- Joins a servo motor, shaft down, to the deck of a gear housing and keeps the grease below it.
- Datum: motor axis and deck face.
- Deck: 80 mm bore, 27 deep; four M8 threads on a 145 mm circle at 45°.
- Motor: 130 mm square flange, 110 mm pilot 5 mm high, four 9 mm holes on the same circle. Its face must lie 13 mm above the deck.
- The pinion's 40 mm hub turns in the middle at up to 3000 rpm and ends 5 mm above the deck. A 40 × 62 × 7 lip seal runs on it.
- The pinion meshes in the housing, so its centre matters to about 0.05 mm.
- Peak motor torque about 14 N m; motor mass 8.2 kg.
- 400 a year, indoors.

A square plate of 130 mm, 13 thick, matches the motor's flange, so the four motor bolts pass through both and no second set is needed. Torque and weight are small, and 6061 milled from plate is enough.

Below, a spigot of 79.96 mm and 8 mm deep enters the housing. The lip seal sits inside it in a 62 mm seat, against a shoulder left by the 46 mm opening for the hub. Above, a recess 5.5 mm deep takes the motor's pilot. It is bored to 110 H7 (110.000 to 110.035 mm), which is ordinary work at this size. At 110.06 mm, for milling in a circle, the play of pilot and spigot would let the pinion shift by 0.04 + 0.02 = 0.06 mm, which misses the 0.05 asked by 0.01. With a pilot of 109.98 mm, and the housing's bore at 80.00, the bored recess lets it shift by 0.01 + 0.02 = 0.03 mm, and by 0.048 at the recess's upper limit.

The lip seal guards the shaft, but grease could still creep out between the two flat faces. A groove 2 mm deep in the seating face holds an O-ring of 86 × 2.5. Under the pilot recess 7.5 mm of metal remains, and 5.5 at the groove.

CAD program (OpenSCAD, mm):

```openscad
// Motor adapter.

$fn = 192;
eps = 0.01;

LEAD = 0.5;
PLAY = 0.02;  // of pilots, taken off the shaft
CLEAR = 9;  // for M8

// the motor
SERVO_FRAME = 130;
SERVO_PILOT = 110;
SERVO_CIRCLE = 145;

ADAPTER_T = 13;
ADAPTER_SPIGOT = 80;
ADAPTER_CORNER = 12;
ADAPTER_SPIGOT_H = 8;
ADAPTER_RING = 86;
ADAPTER_GROOVE = [ADAPTER_RING / 2 - 0.4, ADAPTER_RING / 2 + 3, 2];  // radii and depth, for a cord of 2.5

module plate() {
    linear_extrude(ADAPTER_T)
        offset(r = ADAPTER_CORNER)
            square(SERVO_FRAME - 2 * ADAPTER_CORNER, center = true);
}

module spigot() {
    r = (ADAPTER_SPIGOT - 2 * PLAY) / 2;
    rotate_extrude()
        polygon([
            [0, -ADAPTER_SPIGOT_H],
            [r - LEAD, -ADAPTER_SPIGOT_H],
            [r, -ADAPTER_SPIGOT_H + LEAD],
            [r, eps],
            [0, eps]
        ]);
}

module groove() {
    rotate_extrude()
        translate([ADAPTER_GROOVE[0], -eps])
            square([ADAPTER_GROOVE[1] - ADAPTER_GROOVE[0], ADAPTER_GROOVE[2] + eps]);
}

// A bore going down from z = 0, with a chamfered mouth.
module seat(d, depth, lead = LEAD) {
    r = d / 2;
    rotate_extrude()
        polygon([
            [0, -depth],
            [r, -depth],
            [r, -lead],
            [r + lead + eps, eps],
            [0, eps]
        ]);
}

difference() {
    union() {
        plate();
        spigot();
    }

    groove();

    translate([0, 0, -eps])
        cylinder(d = 46, h = 9 + eps);

    translate([0, 0, -ADAPTER_SPIGOT_H])
        mirror([0, 0, 1])
            seat(62, ADAPTER_SPIGOT_H);

    // bored to H7, since it centres the pinion
    translate([0, 0, ADAPTER_T])
        seat(SERVO_PILOT, 5.5);

    for (k = [0:3])
        rotate([0, 0, 45 + k * 90])
            translate([SERVO_CIRCLE / 2, 0, -eps])
                cylinder(d = CLEAR, h = ADAPTER_T + 2 * eps);
}
```
